Outer half of a flat box worn behind the wrist, which encloses an air distributor. Datum: centre of the joint with the inner half, z toward the wrist, y toward the fingers, mm.

The inner half is 82 × 45, R8, with 1.8 walls. It has holes for four 2.2 × 6.5 screws at (±35.6, ±9.25); their bosses end inside it at z 4.7, and 4.9 of each screw stands beyond them.

The distributor is a tube, 9 diameter, along x at y −2. It is 60.6 long over its end plugs and must be held in all directions. Tubes leave through the joint, centred on z 0. Toward the fingers are four of 6 at x ±8 and ±24, which bend as they leave. Opposite are one of 7 at x −1 and the supply hose, 8 outside, at x 12.

The hose may be tugged with 15 N, which must not reach the distributor. Keep within 10 of the joint. We need 20,000 a year.

The box has to trap a loose tube and take the hose's pull, so the cover does both with moulded shapes and no extra pieces. It is ABS, 8.5 mm deep with 1.8 mm walls, moulded in one piece.

Two ribs hollowed to 9 mm cradle the distributor, and end stops leave it about 0.35 mm at each end. The notches in the rim differ by purpose. Those for the finger tubes are 8.4 mm wide, so a 6 mm tube can bend in them. The hose's is 7.2 mm, so the two halves pinch the 8 mm hose to take the tug; that they hold 15 N is to be tested.

Four slender posts rise 11.4 mm from the floor and meet the other half's bosses, where the screws bite 4.9 mm deep. Six small ribs reach 1.2 mm past the joint and line the halves up. Up to the joint each rib runs into the wall. Its draft alone would part it from the wall over the last 2.4 mm below the joint, by a slit that widens to only 0.13 mm, and mould steel that thin would break. Above the joint the ribs stand free, to enter the other half. The outside has rounded edges and a 64 × 33 mm panel sunk by 0.3 mm.

The part in CadQuery (millimetres):

```python
"""Manifold cover."""

import math
import cadquery as cq

BRANCH = (4, 6)
LOOP = (4, 7)
HOSE = (5, 8)
GALLERY_D = 9
STOPPER_HEAD = 1.2
GLUE_LINE = 0.1
BOX_L, BOX_W, BOX_HALF, BOX_R, BOX_WALL, BOX_EDGE = 82, 45, 8.5, 8, 1.8, 3
BOX_SCREWS = [(x * 35.6, y * 9.25) for x in (-1, 1) for y in (-1, 1)]
BOX_BOSS_TOP = 4.7
BOX_SADDLES = (-18, 18)
BOX_LIP = 1.2
BOX_PANEL = (64, 33, 5, 0.3)  # sunk into the cover: length, width, corner, depth
NOTCH_PLAY = {BRANCH: 1.2, LOOP: 0.3, HOSE: -0.4}  # a finger's tube bends in its notch; the two halves grip the hose, and take its pull off the barb
GALLERY_L, GALLERY_Y, GALLERY_PLAY = 58, -2, 0.3  # the play lies before each end stop.
PORTS = {"index": (-24, 1, BRANCH), "middle": (-8, 1, BRANCH), "ring": (8, 1, BRANCH), "little": (24, 1, BRANCH), "thumb": (-1, -1, LOOP), "hose": (12, -1, HOSE)}
SMALL_SCREW = (2.2, 6.5, 4.2)
PILOT, LEAD_IN, ROOT_R = 0.8, 0.4, 0.6
RIB = 1.3
DRAFT = 1


def post(at, z0, z1, d, draft, root):
    """A round post or core pin from z0 to its free end at z1, where it is d across. A rounded root on a pin gives its hole a lead-in."""
    high, slope = abs(z1 - z0), math.tan(math.radians(draft))
    foot = d / 2 + (high - root) * slope
    plane = cq.Plane(origin=(*at, z0), xDir=(1, 0, 0), normal=(0, z0 - z1, 0))
    return (
        cq.Workplane(plane)
        .moveTo(foot + root, 0)
        .radiusArc((foot, root), 1.2 * root)
        .lineTo(d / 2, high)
        .lineTo(0, high)
        .lineTo(0, 0)
        .close()
        .revolve(360, (0, 0, 0), (0, 1, 0))
    )


def pilots(spots, top, bottom, screw):
    """Holes for thread-forming screws."""
    return [post(at, top, bottom, PILOT * screw[0] - 0.1, DRAFT / 2, LEAD_IN) for at in spots]


def rounded(length, width, radius):
    """A rectangle with round corners."""
    return cq.Sketch().rect(length, width).vertices().fillet(radius)


def tub(length, width, radius, deep, taper, edge):
    """A block that narrows from its rim at z = 0 to a rounded floor at z = -deep."""
    return (
        cq.Workplane("XY")
        .placeSketch(rounded(length, width, radius))
        .extrude(-deep, taper=taper)
        .faces("<Z")
        .edges()
        .fillet(edge)
    )


def box_ways():
    """The notches that let the tubes out."""
    return [
        cq.Workplane(obj=cq.Solid.makeCylinder(tube[1] / 2 + NOTCH_PLAY[tube], 8, cq.Vector(x, side * (BOX_W / 2 - 5), 0), cq.Vector(0, side, 0)))
        for x, side, tube in PORTS.values()
    ]


def box_half():
    """The half of the box toward -z, with the saddles and end stops that trap the distributor."""
    outside = tub(BOX_L, BOX_W, BOX_R, BOX_HALF, 2 * DRAFT, BOX_EDGE)
    room = tub(BOX_L - 2 * BOX_WALL, BOX_W - 2 * BOX_WALL, BOX_R - BOX_WALL, BOX_HALF - BOX_WALL, 2 * DRAFT, BOX_EDGE - BOX_WALL)
    base = cq.Workplane("XY", origin=(0, 0, 1 - BOX_HALF))
    saddles = (
        base.pushPoints([(x, GALLERY_Y) for x in BOX_SADDLES])
        .rect(RIB, GALLERY_D + 5)
        .extrude(BOX_HALF - 2, taper=DRAFT)
    )
    stop_x = GALLERY_L / 2 + GLUE_LINE + STOPPER_HEAD + GALLERY_PLAY + RIB / 2
    stops = (
        cq.Workplane("XY", origin=(0, 0, 1 - BOX_HALF))
        .pushPoints([(x * stop_x, GALLERY_Y) for x in (-1, 1)])
        .rect(RIB, GALLERY_D - 2)
        .extrude(BOX_HALF - 2, taper=DRAFT)
    )
    gallery = cq.Workplane("YZ", origin=(-GALLERY_L / 2, GALLERY_Y, 0)).circle(GALLERY_D / 2).extrude(GALLERY_L)
    return outside.cut(room).union(saddles).union(stops).cut(gallery)


cover, floor = box_half(), BOX_WALL - BOX_HALF
for at in BOX_SCREWS:
    cover = cover.union(post(at, floor, BOX_BOSS_TOP, 2 * SMALL_SCREW[0] + 0.2, DRAFT / 2, ROOT_R))

# Six ribs enter the base and line it up. Up to the joint they run into the wall, as their draft would leave a thin slit there
for top, into_wall in ((BOX_LIP, 0), (0, 0.5)):
    side_ribs = (
        cq.Workplane("XY", origin=(0, 0, floor - 0.5))
        .pushPoints([(x * 16, y * (BOX_W / 2 - BOX_WALL - 1.1 + into_wall)) for x, y in ((-1, 1), (1, 1), (-1.5, -1), (1.5, -1))])
        .rect(RIB, 2.2)
        .extrude(top - floor + 0.5, taper=DRAFT)
    )
    end_ribs = (
        cq.Workplane("XY", origin=(0, 0, floor - 0.5))
        .pushPoints([(x * (BOX_L / 2 - BOX_WALL - 1.1 + into_wall), 0) for x in (-1, 1)])
        .rect(2.2, RIB)
        .extrude(top - floor + 0.5, taper=DRAFT)
    )
    cover = cover.union(side_ribs).union(end_ribs)

panel = (
    cq.Workplane("XY", origin=(0, 0, -BOX_HALF))
    .placeSketch(rounded(*BOX_PANEL[:3]))
    .extrude(BOX_PANEL[3], taper=30)
)
cover = cover.cut(panel)
for hole in pilots(BOX_SCREWS, BOX_BOSS_TOP, floor - 0.3, SMALL_SCREW) + box_ways():
    cover = cover.cut(hole)

result = cover
```
